Input winding of a 100 kHz mains transformer. X points from the coil's axis to the board; Y is the axis, from the coil's middle.

- Drive: 155 V square wave, 1.35 A. The core's centre leg is 209 mm²; keep peak flux below 0.1 T.
- The output windings, 17 turns each, must give 110 V.
- It lies on a taped coil 20.9 mm in diameter and 30 mm wide, which has one ridge, 1.3 high, at 24° from X toward +Z.
- Flanges stand 1.35 mm beyond the tape's edges.
- Ends go to two 1.0 mm pins at Y = -20.32, Z = ±12.70, which stand out from X = 21.2. Each has a 1.7 mm wire slot centred 2.54 to its +Z side.
- Reinforced insulation from every other winding and the core, 3 kV rms.

The ratio sets the turns: 17 x 155/110 = 24. Peak flux is then 155 / (4 x 100,000 x 24 x 0.000209) = 0.077 T.

Triple-insulated wire brings the reinforced insulation with it as far as the pins, so no margin strips are needed. The copper is 0.75 mm, or 0.44 mm², which carries 3.1 A/mm². Over its insulation the wire is 1.0 mm. The 24 turns and the step of the helix take 25 mm, so they fit in one close layer 26 mm wide on the spindle winder.

One end leaves directly beside its own rail. The other finishes at the far side and has to come back over the layer. It crosses at 15° to the -Z side, well away from the ridge already there, so the two don't stack. Both climb in the 1.35 mm gap at the flange, pass through their slots and take one and a half turns round the pin for soldering.

The model, in FreeCAD:

```python
"""Primary."""

import math

import FreeCAD as App
import Part
from FreeCAD import Vector

TUBE_D = 19.7
BOSS_X = 21.2
NOSE_LEAN = 0.025
PITCH, ROW_Y, PLACES = 5.08, 20.32, 10
PLACE_Z = [((PLACES - 1) / 2 - n) * PITCH for n in range(PLACES)]
NEAR, FAR = -1, 1
PIN_D = 1.0
WRAP_TURNS, WRAP_PLAY, WRAP_LIFT = 1.5, 0.05, 0.45
PRIMARY_WIRE = 0.75
PRIMARY_LAYER = 1.0
PRIMARY_W = 26.0
FINE_LAYER = 0.45
SLEEVE_D = 1.3
BARRIER_T = 0.15
ABOVE, BELOW = 1, -1
LEADS = {
    "Inner secondary": (FAR, (16, 4, ABOVE), (24, 2, BELOW)),
    "Primary": (NEAR, (55, 2, ABOVE), (-15, 7, ABOVE)),
}
LEAD_X, LEAD_TOP_X, LEAD_Y, LEAD_R, LEAD_ROOT, LEAD_RISE = 14.0, 15.5, 15.85, 0.8, 0.5, 2.0


def way(angle):
    """The direction at this angle, square to the coil's axis."""
    return Vector(math.cos(math.radians(angle)), 0, math.sin(math.radians(angle)))


def outermost(rounds, angle):
    return max(rounds, key=lambda c: c[0].dot(way(angle)) + c[1])


def lying_on(rounds, angle, d):
    """The centre of a wire of size d that lies on the coil at this angle."""
    centre, r = outermost(rounds, angle)
    return centre + way(angle) * (r + d / 2)


def grown(rounds, t):
    return [(centre, r + t) for centre, r in rounds]


def crossed(rounds, name, d):
    """The same, with this winding's crossing end laid along it."""
    angle, _, _ = LEADS[name][2]
    return [*rounds, (lying_on(rounds, angle, d), d / 2)]


TUBE = [(Vector(), TUBE_D / 2)]
OVER_INNER = crossed(grown(TUBE, FINE_LAYER), "Inner secondary", SLEEVE_D)
UNDER_PRIMARY = grown(OVER_INNER, BARRIER_T)
OVER_PRIMARY = crossed(grown(UNDER_PRIMARY, PRIMARY_LAYER), "Primary", PRIMARY_LAYER)
CROSSING = {name: rounds[-1][0] for name, rounds in zip(LEADS, (OVER_INNER, OVER_PRIMARY))}


def section(rounds):
    """The outline of arcs and tangents that is drawn taut over these two rounds."""
    (p, r), (q, s) = rounds
    heading = math.degrees(math.atan2(q.z - p.z, q.x - p.x))
    spread = math.degrees(math.acos((r - s) / (q - p).Length))
    low, high = way(heading - spread), way(heading + spread)
    return Part.Face(Part.Wire([
        Part.Arc(q + low * s, q + way(heading) * s, q + high * s).toShape(),
        Part.makeLine(q + high * s, p + high * r),
        Part.Arc(p + high * r, p - way(heading) * r, p + low * r).toShape(),
        Part.makeLine(p + low * r, q + low * s),
    ]))


def band(under, t, y0, y1):
    """An even layer of wire or tape."""
    along = Vector(0, y1 - y0, 0)
    layer = section(grown(under, t)).extrude(along).cut(section(under).extrude(along))
    return layer.translated(Vector(0, y0, 0))


def at(spot, y):
    """A spot of the coil's section, at y along the axis."""
    return Vector(spot.x, y, spot.z)


def fillet_polyline(points, radius):
    """The edges of a polyline with rounded corners."""
    edges = []
    start = points[0]
    for before, corner, after in zip(points, points[1:], points[2:]):
        u = (corner - before).normalize()
        v = (after - corner).normalize()
        half = u.getAngle(v) / 2
        inward = (v - u).normalize()
        arc_start = corner - u * (radius * math.tan(half))
        arc_mid = corner + inward * (radius / math.cos(half) - radius)
        arc_end = corner + v * (radius * math.tan(half))
        edges.append(Part.makeLine(start, arc_start))
        edges.append(Part.Arc(arc_start, arc_mid, arc_end).toShape())
        start = arc_end
    edges.append(Part.makeLine(start, points[-1]))
    return edges


def lead(points, wire, side, place, slot):
    """A winding's own end: along the coil, up the flange, through its slot, then stripped, wound round its pin and dipped."""
    # It is drawn at the size of its copper and without the tin; ridges and gaps have room for its insulation
    pitch = wire + WRAP_PLAY
    seat = App.Placement(
        Vector(BOSS_X + WRAP_LIFT + wire / 2, side * ROW_Y, PLACE_Z[place]),
        App.Rotation(Vector(0, -slot, 0), Vector(0, 0, -slot), Vector(1, 0, 0)),
    )
    helix = Part.makeHelix(pitch, WRAP_TURNS * pitch, (PIN_D + WRAP_PLAY + wire) / 2)
    helix.Placement = seat
    wrap = helix.Edges[0]
    wrap_start = wrap.valueAt(wrap.FirstParameter)
    top = wrap_start - wrap.tangentAt(wrap.FirstParameter) * (PITCH / 2)
    run = fillet_polyline([
        *points,
        at(points[-1], side * LEAD_Y),
        Vector(LEAD_X, side * LEAD_Y, top.z * (1 - NOSE_LEAN)),
        Vector(LEAD_TOP_X, top.y, top.z),
        top,
        wrap_start,
    ], LEAD_R)
    profile = Part.Wire(Part.makeCircle(wire / 2, points[0], run[0].tangentAt(run[0].FirstParameter)))
    return Part.Wire([*run, wrap]).makePipeShell([profile], True, False)


def winding(name, layer, under, wire, y0, y1):
    """A layer with both its ends: one leaves from the edge y1 by its rail, the other crosses from y0."""
    side, (angle, *pin), (cross_angle, *cross_pin) = LEADS[name]
    direct = [at(lying_on(under, angle, wire + WRAP_PLAY), side * (y1 - LEAD_ROOT))]
    crossing = [at(lying_on(under, cross_angle, wire + WRAP_PLAY), side * (y0 + LEAD_ROOT)), at(CROSSING[name], side * (y0 + LEAD_RISE))]
    ends = [lead(direct, wire, side, *pin), lead(crossing, wire, side, *cross_pin)]
    return layer.multiFuse(ends).removeSplitter()


y = PRIMARY_W / 2

result = winding("Primary", band(UNDER_PRIMARY, PRIMARY_LAYER, -y, y), UNDER_PRIMARY, PRIMARY_WIRE, -y, y)
Part.show(result)
```
